- Drives the rod of a small double-acting air gripper and shows its position to magnetic switches outside the wall.
- Datum: the rod's end face, heights upward.
- Rod: foot 8.96 h7, 2.3 mm long, with an M4 thread for an 8 mm button-head bolt from below. A 6.5 mm recess in its end face holds a 4.5 × 1 mm O-ring, which seals the bolt hole against the piston.
- Cylinder: 25 H8, stroke 13 mm. The seal must stay between 1.8 and 10.0 mm.
- Above, fingers open: a fixed 14.5 mm boss comes down to 3.4 mm.
- Below, fingers closed: the end cap stands 2.2 mm under the datum, with a recess for the bolt head.
- Stop ring to carry: urethane, 10.6 × 15.1 × 1.5 mm, with a 15.9 mm rim 0.4 mm high at its lower end; its top lies at 3.5 mm.
- Forces at 0.7 MPa: 344 N up, 289 N down.
- 1,500 a year, 60 cycles a minute.

The fixed boss comes within 3.4 mm of the rod's end, so a flat piston with seal and magnet would have to hang far below it. I make the piston a cup instead: a 15.2 mm hollow takes the boss, and the seal sits round it.

It is turned from 6061-T6 and hard anodised. Rim, grooves, cup and pilot come from one chucking, so the seal runs true to the rod. The rim is 24.5 mm, 0.25 mm clear of the bore, and only the seal touches.

A 9 H8 pilot, 2 mm deep, centres the rod's foot on a 1.7 mm web. Tightened to 1.5 N m, the bolt pulls on that web with about 1.5 / (0.2 × 0.004) = 1,875 N, and the air adds 289 N at most. Round the foot's 6.5 mm recess that is a shear of up to 2,164 / (π × 6.5 × 1.7) = 62 MPa, and 6061-T6 yields in shear at about 160 MPa.

The seal groove is 18 mm in diameter and 2.5 mm wide, from 2.95 mm above the datum. The magnet's groove lies below it. An undercut of 16.0 × 0.5 mm at the cup's floor holds the stop ring's rim without glue.

The part in FreeCAD (millimetres):

```python
"""Piston, cup upward. Its underside is at z = 0, so the rod's end face, the brief's datum, is at z = 1.7."""

import FreeCAD as App
import Part
from FreeCAD import Vector

LEAD_IN = 0.3  # chamfer on the rim and on the mouths of cup and pilot
BORE = 25
PISTON_GROOVE_D, PISTON_GROOVE_W = 18, 2.5
PISTON_D, PISTON_H = BORE - 0.5, 8.4
PISTON_GROOVE_Z = 4.65
MAGNET_ID = 19.5
MAGNET_GROOVE_Z, MAGNET_GROOVE_W = 1, 2.65
PILOT_D, PILOT_H, WEB_H = 9, 2, 1.7
CUP_D, CUP_FLOOR = 15.2, WEB_H + PILOT_H
BARB_D, BARB_H = CUP_D + 0.7, 0.4  # the stop ring's rim, which snaps into an undercut of the cup
UNDERCUT_D, UNDERCUT_H = BARB_D + 0.1, BARB_H + 0.1
BOLT_HOLE_D = 4.3


def cylinder(d, z, height):
    return Part.makeCylinder(d / 2, height, Vector(0, 0, z))


def ring_groove(inner_d, outer_d, z, width):
    return cylinder(outer_d, z, width).cut(cylinder(inner_d, z, width))


def rims(part, d, *heights):
    """The round edges of one diameter at these heights."""
    return [e for e in part.Edges if isinstance(e.Curve, Part.Circle)
            and abs(2 * e.Curve.Radius - d) < 1e-4 and any(abs(e.Curve.Center.z - z) < 1e-4 for z in heights)]


piston = cylinder(PISTON_D, 0, PISTON_H)
piston = piston.cut(ring_groove(PISTON_GROOVE_D, BORE, PISTON_GROOVE_Z, PISTON_GROOVE_W))
piston = piston.cut(ring_groove(MAGNET_ID, BORE, MAGNET_GROOVE_Z, MAGNET_GROOVE_W))
piston = piston.cut(cylinder(CUP_D, CUP_FLOOR, PISTON_H))
piston = piston.cut(cylinder(PILOT_D, WEB_H, PISTON_H))
piston = piston.cut(cylinder(BOLT_HOLE_D, -1, PISTON_H))
piston = piston.cut(ring_groove(CUP_D - 1, UNDERCUT_D, CUP_FLOOR, UNDERCUT_H)).removeSplitter()
piston = piston.makeChamfer(
    LEAD_IN, rims(piston, PISTON_D, 0, PISTON_H) + rims(piston, CUP_D, PISTON_H) + rims(piston, PILOT_D, CUP_FLOOR))

result = piston
Part.show(result)
```
